In a hobby servo's gear train, this compound gear spins on a fixed 0.8 mm steel pin. Take z from the fixed rest under it, in mm.

On one side, 3.92 away, a pinion of 8 teeth drives it at 31:8: module 0.2, shift 0.4, tip radius 1.06, from z −0.2 to 1.7. On the other side, 4.22 away, it drives a wheel of 25 teeth at 25:8: module 0.25, shift −0.09, tip radius 3.42, from z 1.0 to 1.8. All teeth have 25 degrees of pressure angle. The next gear on the same pin rests on this one at z 2.0 and turns more slowly. The case clears a radius of 3.4.

Stall puts 5.6 mN m on it; free speed is about 1,800 rpm. It runs greased, and we need 500,000 a year.

The slow side carries the load. At stall, with a tenth lost to friction, its teeth push with 4.9 N, and over the 0.8 mm face that is 4.9 / (0.8 x 0.25 x 0.4) = 61 MPa. Greased acetal just stands that, and slides well on steel, so the bore runs directly on the pin with 0.02 mm of play.

The 31-tooth wheel is 0.8 mm thick, which leaves 0.2 mm under the driven wheel that overlaps it. The eight-tooth pinion has a shift of 0.4, above the 0.29 at which undercut ends. Its teeth stop at z 1.85. The last 0.15 mm is a plain hub 1.5 mm across, so the next gear rubs on a smooth ring and not on tooth ends.

It is injection moulded with all the teeth in one mould half, so that both sets run true to the bore. Three gates spaced evenly fill it, each sunk in a well 0.25 mm deep so that no stub stands proud of the underside.

CAD program (CadQuery, mm):

```python
"""Second gear."""

import math
import cadquery as cq

STAGES = [
    (0.2, 3.7, (8, 0.4, 1.06), (29, -0.4, 3.08)),
    (0.2, 3.9, (8, 0.4, 1.06), (31, -0.4, 3.28)),
    (0.25, 4.2, (8, 0.4, 1.33), (25, -0.09, 3.42)),
    (0.25, 4.2, (11, 0.35, 1.71), (22, -0.04, 3.03)),
    (0.275, 4.2, (9, 0.35, 1.6), (21, -0.07, 3.2)),
]
PRESSURE_ANGLE = 25
ROOT_CLEARANCE = 0.1  # modules
CENTRE_PLAY = 0.02  # the teeth and the bore need a precision mould, good to 0.01
CENTRES = [centres + CENTRE_PLAY for _, centres, _, _ in STAGES]
GEAR_LEVELS = [(11.3, 11.9, 13.8), (12.1, 12.9, 14.1), (13.1, 13.9, 15.8), (14.1, 15.7, 18.9)]
BORE_PLAY, BORE_LEAD_IN = 0.02, 0.2
HUB_D, HUB_H = 1.5, 0.15  # this gear ends in a thrust hub, on which the next gear on the pin runs
GATE_R, GATE_WELL_D, GATE_WELL = 1.6, 0.8, 0.25  # three wells in each gear's underside sink its gates
GATE_ANGLES = (0, 120, 240)
PIN_B_D = 0.8


def polar(r, degrees):
    return r * math.cos(math.radians(degrees)), r * math.sin(math.radians(degrees))


def spur(z, module, teeth, shift, tip, mate_reach, first_tooth):
    """An involute spur gear's outline, with the middle of a tooth at the angle first_tooth; its mate's tips reach in to mate_reach."""
    alpha = math.radians(PRESSURE_ANGLE)
    base = module * teeth / 2 * math.cos(alpha)
    root = mate_reach - ROOT_CLEARANCE * module
    hollow = root + 0.3 * module  # where the round root begins
    start = max(base, hollow)
    at_pitch = (math.pi / 2 + 2 * shift * math.tan(alpha)) / teeth

    def half(r):
        a = math.acos(base / r)
        return math.degrees(at_pitch + math.tan(alpha) - alpha - math.tan(a) + a)

    radii, step = [start + (tip - start) * (k / 5) ** 1.5 for k in range(6)], 360 / teeth
    outline = cq.Workplane("XY", origin=(0, 0, z)).moveTo(*polar(hollow, first_tooth - half(start)))
    for k in range(teeth):
        middle = first_tooth + k * step
        rising = [polar(r, middle - half(r)) for r in radii]
        falling = [polar(r, middle + half(r)) for r in reversed(radii)]
        if hollow < start:
            outline = outline.lineTo(*rising[0])
        outline = (
            outline.spline(rising[1:], includeCurrent=True)
            .threePointArc(polar(tip, middle), falling[0])
            .spline(falling[1:], includeCurrent=True)
        )
        if hollow < start:
            outline = outline.lineTo(*polar(hollow, middle + half(start)))
        outline = outline.threePointArc(polar(root, middle + step / 2), polar(hollow, middle + step - half(start)))
    return outline.close()


def wheel_outline(z, stage, gap_at):
    module, _, pinion, wheel = STAGES[stage]
    return spur(z, module, *wheel, CENTRES[stage] - pinion[2], gap_at + 180 / wheel[0])


def pinion_outline(z, stage, tooth_at):
    module, _, pinion, wheel = STAGES[stage]
    return spur(z, module, *pinion, CENTRES[stage] - wheel[2], tooth_at)


def gate_wells():
    return (
        cq.Workplane("XY")
        .pushPoints([polar(GATE_R, a) for a in GATE_ANGLES])
        .circle(GATE_WELL_D / 2)
        .extrude(GATE_WELL, taper=10)
    )


n = 1
shaft_d = PIN_B_D
gap_at = 0
tooth_at = 180
hub = HUB_H

foot, wheel_top, top = GEAR_LEVELS[n]
wheel = wheel_outline(0, n, gap_at).extrude(wheel_top - foot)
pinion = pinion_outline(wheel_top - foot, n + 1, tooth_at).extrude(top - hub - wheel_top)
thrust_hub = cq.Workplane("XY", origin=(0, 0, top - foot)).circle(HUB_D / 2).extrude(-hub)
bore = cq.Workplane("XY").circle((shaft_d + BORE_PLAY) / 2).extrude(top - foot)

gear = (
    wheel.union(pinion)
    .union(thrust_hub)
    .cut(bore)
    .faces("<Z")
    .edges(cq.selectors.NearestToPointSelector((0, 0, 0)))
    .chamfer(BORE_LEAD_IN)
    .cut(gate_wells())
)

result = gear
```
